Design the moving half of a drone arm's fold joint. All stations are from the fold axis, outward.

- Fixed half: a slot 27 mm wide with its floor at -19.2 mm, between two lugs whose outer ends are rounded to 16 mm about the fold axis. Two 6 × 12 mm pins turn in its bushes, whose inner ends are 13.7 mm from the centre.
- Swing: straight to 90° one way, with a stop at both ends.
- Two 20 × 3 mm rubber rings must rub on the slot's sides to hold the folded arm.
- Arm: carbon tube, 32 mm outside and 29 mm inside, with an insulating glass ply on both faces, starting at 38 mm. A 2.55 mm hole in its underside, 34 mm from the end, sets the angle.
- Locking sleeve: M40 × 1.5 from 23 to 29.5 mm, and a 1:20 taper, 40.2 mm across at 20 mm.
- A 9.4 mm wire bundle runs through the joint.
- Lift of 100 N at 430 mm, along the fold axis.
- Outdoors, wet; 3,000 a year.

Wires and pins want the same place. Two short pins solve that: each sits in its own leaf, 6.35 mm thick, and the bundle passes through the 14 mm between them. Each pin stops on a shoulder 1 mm short of that gap.

The part is turned from 7075-T6 bar, which gives a harder thread than softer grades for daily use, then milled to the leaves and anodised. The anodising and the tube's glass ply keep the aluminium from corroding against the carbon in the wet. One corner of the heel is rounded to 19 mm to swing past the slot's floor. The other stays square and stops the arm just past straight; a flat on the barrel stops it at 90°.

Grooves in the leaves squeeze the 3 mm rings to 2.4 mm against the slot. A 28.8 mm plug, 47 mm long, is bonded in the tube with 0.1 mm of glue all round. At the tube's end it sees 100 N × 392 mm, or 35 MPa with its 24.5 mm bore. A cross hole takes the pin that sets the angle.

The part in FreeCAD (millimetres):

```python
"""Arm knuckle."""

import FreeCAD as App
import Part
from FreeCAD import Vector

THREAD_D = 40
THREAD_X = (23, 29.5)
BARREL_D, BARREL_END, CABLE_BORE = 40.2, 20, 24.5
TAPER = 1 / 20
FORK_GAP = 27
LUG_R = 16
LEAF_GAP = 14
PORT_W = 24
BARREL_R = BARREL_D / 2
HEEL, STOP_END, STOP_RUNOUT = 19.2, 19.5, 8  # pin to the fork's floor, which a flat of the barrel meets when folded
HEEL_PLAY = 0.2
PIN_D = 6
PIN_SEAT = 8
PIN_PILOT = 4
END_PLAY = 0.15
BRAKE_D, BRAKE_CORD, BRAKE_GROOVE = 20, 3, (4, 2.25)  # a rubber ring in each leaf rubs on its lug: together they hold a folded arm with 3 N m or more
NECK_D, NECK_RAMP, NECK_END, PLUG_END = 37.8, 3.5, 38, 85
TUBE_D, TUBE_BORE = 32, 29
TUBE_HOLE_X = 34
TUBE_PIN = (2.5, 4)


def on_cone(x):
    """The fold joint's (radius, station) at x."""
    return BARREL_R + (BARREL_END - x) * TAPER / 2, x


C = 0.5
HEEL_R = HEEL - HEEL_PLAY
KNUCKLE_OUT = [on_cone(-HEEL_R), on_cone(BARREL_END - C), (THREAD_D / 2, BARREL_END), (NECK_D / 2, BARREL_END), (NECK_D / 2, THREAD_X[0]), (THREAD_D / 2, THREAD_X[0]), (THREAD_D / 2, THREAD_X[1] - 1),
               (NECK_D / 2, THREAD_X[1]), (NECK_D / 2, NECK_END - NECK_RAMP), (TUBE_D / 2 + 0.2, NECK_END), (TUBE_BORE / 2 - 0.1, NECK_END), (TUBE_BORE / 2 - 0.1, PLUG_END - C), (TUBE_BORE / 2 - 0.1 - C, PLUG_END)]
KNUCKLE_WEB = 21  # the bore ends here, and an oval port leads on between the leaves
KNUCKLE_IN = [(0, -HEEL_R), (0, KNUCKLE_WEB), (CABLE_BORE / 2, KNUCKLE_WEB), (CABLE_BORE / 2, PLUG_END - C), (CABLE_BORE / 2 + C, PLUG_END)]


def make_slot(x0, x1, y, r, length, z=0):
    """An upright slot, its round ends centred at x0 and x1."""
    a, b = Vector(x0, y - r, z), Vector(x1, y - r, z)
    c, d = Vector(x1, y + r, z), Vector(x0, y + r, z)
    edges = [Part.LineSegment(a, b).toShape(),
             Part.Arc(b, Vector(x1 + r, y, z), c).toShape(),
             Part.LineSegment(c, d).toShape(),
             Part.Arc(d, Vector(x0 - r, y, z), a).toShape()]
    return Part.Face(Part.Wire(edges)).extrude(Vector(0, 0, length))


def make_ring(outside, bore, length, z=0):
    base = Vector(0, 0, z)
    return Part.makeCylinder(outside / 2, length, base).cut(Part.makeCylinder(bore / 2, length, base))


LEAF_TOP = FORK_GAP / 2 - END_PLAY
KNUCKLE_SHOULDER = LUG_R + 0.5
BRAKE_R, BRAKE_FLOOR = (BRAKE_D + BRAKE_CORD) / 2, LEAF_TOP - BRAKE_GROOVE[1]
TUBE_PIN_X = NECK_END + TUBE_HOLE_X

points = [Vector(x, r, 0) for r, x in KNUCKLE_IN + KNUCKLE_OUT[::-1]]
profile = Part.Face(Part.makePolygon(points + points[:1]))
part = profile.revolve(Vector(0, 0, 0), Vector(1, 0, 0), 360)

# two leaves, with the wires' way between them
for z0, z1 in ((-25, -LEAF_TOP), (-LEAF_GAP / 2, LEAF_GAP / 2), (LEAF_TOP, 25)):
    part = part.cut(Part.makeBox(50, 50, z1 - z0, Vector(KNUCKLE_SHOULDER - 50, -25, z0)))

# one corner is round to swing past the fork's floor; the square one is the stop
corner = Part.makeBox(25, 25, 50, Vector(-25, 0, -25))
corner = corner.cut(Part.makeCylinder(HEEL_R, 50, Vector(0, 0, -25)))
part = part.cut(corner)
part = part.cut(make_slot(0, STOP_END, HEEL + STOP_RUNOUT, STOP_RUNOUT, 50, -25))

port_end = (PORT_W - LEAF_GAP) / 2
port = make_slot(-port_end, port_end, 0, LEAF_GAP / 2, KNUCKLE_WEB - KNUCKLE_SHOULDER)
port.Placement = App.Placement(Vector(KNUCKLE_SHOULDER, 0, 0), App.Rotation(Vector(1, 1, 1), 120))
part = part.cut(port)

part = part.cut(Part.makeCylinder(PIN_PILOT / 2, 50, Vector(0, 0, -25)))
pin = Part.makeCylinder((PIN_D - 0.02) / 2, LEAF_TOP - PIN_SEAT, Vector(0, 0, PIN_SEAT))
groove = make_ring(2 * BRAKE_R + BRAKE_GROOVE[0], 2 * BRAKE_R - BRAKE_GROOVE[0], BRAKE_GROOVE[1], BRAKE_FLOOR)
for angle in (0, 180):  # each pin stops on a shoulder, clear of the wires
    part = part.cut(pin.rotated(Vector(0, 0, 0), Vector(1, 0, 0), angle))
    part = part.cut(groove.rotated(Vector(0, 0, 0), Vector(1, 0, 0), angle))
part = part.cut(Part.makeCylinder((TUBE_PIN[0] - 0.02) / 2, TUBE_D / 2, Vector(TUBE_PIN_X, 0, -TUBE_D / 2)))

result = part.removeSplitter()
Part.show(result)
```
